On the motor shaft behind the rear bearing we need a hub that drives a brake disc and carries an encoder rotor.

From the bearing's inner ring (z = 0, 21.2 mm across) to the lock nut at z 19, it is clamped on a 14.98 mm shaft with a 2 × 2 × 10 mm key at 0 degrees, centred at z 8, 0.8 mm proud. A magnet and its armature, both with a 23 mm bore, surround it up to z 13.8; it must not short their flux.

The disc is 1.5 mm thick, from z 14.55. It passes on 0.65 N m when braked, must slide 0.2 mm freely when released, and must come off rearward over the 25 mm nut without loosening it. Its hole is yours to shape, inside 36 mm. The encoder rotor seats at z 17.5, with a 25.5 mm bore, two M2 screws at 90 and 270 degrees and a 2.5 mm dowel at 180, all on a 30 mm circle.

Since the disc leaves over a 25 mm nut, its drive must be larger than that, yet stay inside 36 mm. A 27 mm square with 4 mm corners does it: its flats stand 1 mm outside the nut, and it measures 34.9 mm over the corners. Those corners also make room for the M2 threads and the dowel on the 30 mm circle, which a 27 mm round would not.

The square runs from z 14.3 to 17.5, longer than the disc plus its travel, with a 0.5 mm lead-in at the rear. The disc's hole is a 27.2 mm square, also with 4 mm corners: 0.1 mm of play on each side lets it slide, and at 35.2 mm over the corners it stays inside 36 mm. In front the hub is 21 mm across, 1 mm clear of the magnet's bore. At the rear a 25.48 mm pilot centres the encoder rotor.

I choose 7075 because it draws no flux from the magnet and stands the nut's clamping. It is turned, the square and holes are milled, and the keyway is broached. Hard anodising protects the square from the sliding disc; the fits are masked.

The part in OpenSCAD (millimetres):

```openscad
// Brake hub.

$fn = 96;

MOUTH = 0.4;  // chamfer on a tapped or reamed hole, on diameter
SLIP_PLAY = 0.02;
PRESS = 0.01;
DOWEL_D = 2.5;
REAR_BEARING = [17, 30, 7, 21.2];
REAR_BEARING_AT = 49;
BRAKE_AT = REAR_BEARING_AT + REAR_BEARING[2];
NUT_THREAD = 15;
NUT_AT = 75;
KEY_W = 2;
KEYWAY_DEPTH = 1;
SHIM_D = 21;
SHIM_FILLET = 0.4;
SQUARE = 27;
SQUARE_CORNER = 4;
SQUARE_LEAD_IN = 0.5;
SQUARE_AT = 70.3;
SQUARE_L = 3.2;
HUB_PILOT_D = 25.5;
HUB_PCD = 30;
HUB_SCREW = 2;
HUB_SCREW_ANGLES = [90, 270];
HUB_DOWEL_ANGLE = 180;
BRAKE_HUB_L = NUT_AT - BRAKE_AT;
ENCODER_HUB_AT = SQUARE_AT + SQUARE_L;

SQUARE_Z = SQUARE_AT - BRAKE_AT;
HUB_FACE_Z = ENCODER_HUB_AT - BRAKE_AT;
END_CHAMFER = 0.3;
BORE_CHAMFER = 0.5;  // at the rear end of the bore
eps = 0.01;

// The shim seat and the pilot, joined inside the square
module round_body() {
    seat_r = SHIM_D / 2;
    pilot_r = (HUB_PILOT_D - SLIP_PLAY) / 2;
    rotate_extrude()
        polygon(concat(
            [[0, 0], [seat_r - END_CHAMFER, 0], [seat_r, END_CHAMFER]],
            [for (a = [180:-7.5:90])
                [seat_r + SHIM_FILLET * (1 + cos(a)), SQUARE_Z - SHIM_FILLET * (1 - sin(a))]],
            [[pilot_r, HUB_FACE_Z], [pilot_r, BRAKE_HUB_L - END_CHAMFER],
             [pilot_r - END_CHAMFER, BRAKE_HUB_L], [0, BRAKE_HUB_L]]
        ));
}

// The square drives the friction disc
module drive_square() {
    c = SQUARE / 2 - SQUARE_CORNER;
    straight = SQUARE_L - SQUARE_LEAD_IN;
    translate([0, 0, SQUARE_Z])
        rotate(45)
            hull()
                for (x = [-c, c], y = [-c, c])
                    translate([x, y, 0]) {
                        cylinder(r = SQUARE_CORNER, h = straight);
                        translate([0, 0, straight])
                            cylinder(r1 = SQUARE_CORNER, r2 = SQUARE_CORNER - SQUARE_LEAD_IN,
                                     h = SQUARE_LEAD_IN);
                    }
}

module bore() {
    r = NUT_THREAD / 2;
    rotate_extrude()
        polygon([
            [0, -eps], [r + BORE_CHAMFER + eps, -eps], [r, BORE_CHAMFER],
            [r, BRAKE_HUB_L - END_CHAMFER], [r + END_CHAMFER + eps, BRAKE_HUB_L + eps],
            [0, BRAKE_HUB_L + eps]
        ]);
}

module keyway(bore) {
    translate([0, -KEY_W / 2, -eps])
        cube([bore / 2 + KEYWAY_DEPTH, KEY_W, BRAKE_HUB_L + 2 * eps]);
}

// Holes through the square on the bolt circle, countersunk at the front
module hub_holes(d, angles) {
    for (a = angles)
        rotate(a)
            translate([HUB_PCD / 2, 0, HUB_FACE_Z]) {
                translate([0, 0, -SQUARE_L - eps])
                    cylinder(d = d, h = SQUARE_L + 2 * eps);
                translate([0, 0, -MOUTH / 2])
                    cylinder(r1 = d / 2, r2 = (d + MOUTH) / 2 + eps, h = MOUTH / 2 + eps);
            }
}

difference() {
    union() {
        round_body();
        drive_square();
    }
    bore();
    keyway(NUT_THREAD);
    // for the encoder hub
    hub_holes(HUB_SCREW, HUB_SCREW_ANGLES);
    hub_holes(DOWEL_D - PRESS, [HUB_DOWEL_ANGLE]);
}
```
